- Holds a magnet ring on a motor shaft that turns at up to 5,000 rpm, and keeps the brake disc from sliding off.
- Datum: the shaft's seating shoulder, z = 0, rearward positive. Ahead of it the shaft is 20.01 mm; behind it is an M18 × 0.5 thread from z = 1 to 3.5. The shaft ends at z = 5.
- Brake disc: 22.4 mm recess from z = -1.3 to 0.45; it needs 0.3 mm of float.
- The brake's bore is 27 mm. Its 46 mm body ends at z = 6.7.
- Magnet ring 30 × 44 × 1.1, bonded, front face at z = 8.3. Sensors start at z = 9.8.
- Fixed posts stand round it on a 47 mm bore.
- Inside, turning slowly: a 22 mm hub from z = 5.5, and a 29 mm ring from z = 8.3.
- Tightened to 1.5 N m; must come off for brake service.
- Yearly: 1,500.

The sensor gap depends on where the ring sits, so the hub screws against the shaft's shoulder and its ring seat is placed from that same face. A press fit would be hard to take off for brake service.

It is turned from 7075, threaded, with thin walls. A 25 mm sleeve passes through the brake with 1 mm of air, and its 22 mm nose enters the disc's recess and limits the float. Behind the brake the hub widens to 45.6 mm, 0.4 mm clear of the brake's body.

The web there is 0.8 mm thick inside the ring and 1.2 mm under it. The step between them gives the slow ring 0.4 mm of air. A lip 0.8 mm high centres the magnet ring, which stands 0.3 mm above it toward the sensors. Two 1.5 mm holes take a pin spanner.

The model, in CadQuery:

```python
"""Motor encoder hub.

Here z = 0 is the front face of the nose, 1 mm ahead of the shaft's seating shoulder: take 1 off for the brief's z.
"""

import math
import cadquery as cq

EDGE = 0.2
LEAD_IN = 0.3
PRESS = 0.01
SLIP = 0.02
GLUE_GAP = 0.04
THREAD_RELIEF_W = 1
FLANGE_T = 6
OUTER_RING_W = 9
BRIM_T = 2
JOURNAL_D = 20
BEARING_W = 4
SHAFT_SHOULDER_D = 22
FIN_PITCH = 2.5
STEP_Z = 18.5
SHAFT_THREAD_D, THREAD_L, HUB_PILOT_L = 18, 2.5, 1
SHIELD_T = 0.5
POST_H = 15.5
DISC_HUB_L = 1.7
DISC_FLOAT = 0.3
MOTOR_RING_D = 44
MOTOR_RING_BORE = 30
RING_T, RING_LIP_H, SENSOR_H, SENSOR_GAP = 1.1, 0.8, 0.9, 0.4
MOTOR_HUB_D, MOTOR_HUB_BORE, MOTOR_HUB_RIM_D = 25, 23, 45.6
MOTOR_HUB_NOSE_L, MOTOR_HUB_WEB_T, RING_RELIEF = 1.8, 0.8, 0.4
SPANNER_HOLES, SPANNER_HOLE_D = (13.75, 2, 0), 1.5
BRIM_AT = FLANGE_T + OUTER_RING_W
PLATE_AT = BRIM_AT + BRIM_T
HOUSING_AT = PLATE_AT + FIN_PITCH
SHIELD_AT = HOUSING_AT + STEP_Z
CARRIER_AT = SHIELD_AT + SHIELD_T
REAR_BEARING_AT = 36
SPRING_AT = REAR_BEARING_AT + BEARING_W
DISC_AT = SPRING_AT + DISC_FLOAT
MOTOR_HUB_AT = DISC_AT + DISC_HUB_L + DISC_FLOAT
ENCODER_BOARD_AT = CARRIER_AT + POST_H
RINGS_AT = ENCODER_BOARD_AT - SENSOR_H - SENSOR_GAP - RING_T
HUB_RING_Z = RINGS_AT - MOTOR_HUB_AT
HUB_FLOOR_Z = HUB_RING_Z - RING_RELIEF
HUB_THREAD = (HUB_PILOT_L, HUB_PILOT_L + THREAD_RELIEF_W + THREAD_L)  # the step in front of it seats on the shaft's shoulder
MOTOR_HUB_OUTSIDE = [
    (SHAFT_SHOULDER_D, 0), (SHAFT_SHOULDER_D, MOTOR_HUB_NOSE_L),
    (MOTOR_HUB_D, MOTOR_HUB_NOSE_L, LEAD_IN), (MOTOR_HUB_D, HUB_FLOOR_Z - MOTOR_HUB_WEB_T),
    (MOTOR_HUB_RIM_D, HUB_FLOOR_Z - MOTOR_HUB_WEB_T, EDGE), (MOTOR_HUB_RIM_D, HUB_RING_Z + RING_LIP_H, EDGE)]
MOTOR_HUB_INSIDE = [
    (JOURNAL_D + PRESS + SLIP, 0, EDGE), (JOURNAL_D + PRESS + SLIP, HUB_THREAD[0]),
    (SHAFT_THREAD_D, HUB_THREAD[0]), (SHAFT_THREAD_D, HUB_THREAD[1]),
    (MOTOR_HUB_BORE, HUB_THREAD[1]), (MOTOR_HUB_BORE, HUB_FLOOR_Z, EDGE),
    (MOTOR_RING_BORE, HUB_FLOOR_Z), (MOTOR_RING_BORE, HUB_RING_Z),
    (MOTOR_RING_D + GLUE_GAP, HUB_RING_Z), (MOTOR_RING_D + GLUE_GAP, HUB_RING_Z + RING_LIP_H, LEAD_IN)]


def chamfered(profile):
    """The corners (diameter, z) of a closed profile, with its chamfers cut."""
    corners = []
    for k, (d, z, *size) in enumerate(profile):
        if not size:
            corners.append((d, z))
            continue
        for other in (profile[k - 1], profile[(k + 1) % len(profile)]):
            share = size[0] / math.hypot((other[0] - d) / 2, other[1] - z)
            corners.append((d + (other[0] - d) * share, z + (other[1] - z) * share))
    return corners


def half_section(outside, inside):
    """The sketch that a turned piece is revolved from."""
    points = [(d / 2, z) for d, z in chamfered(outside + inside[::-1])]
    return cq.Workplane("XZ").polyline(points).close()


hub = half_section(MOTOR_HUB_OUTSIDE, MOTOR_HUB_INSIDE).revolve(360, (0, 0), (0, 1))

radius, count, start = SPANNER_HOLES
spanner_holes = (
    cq.Workplane("XY")
    .polarArray(radius, start, 360, count)
    .circle(SPANNER_HOLE_D / 2)
    .extrude(HUB_RING_Z + RING_LIP_H)
)

result = hub.cut(spanner_holes)
```
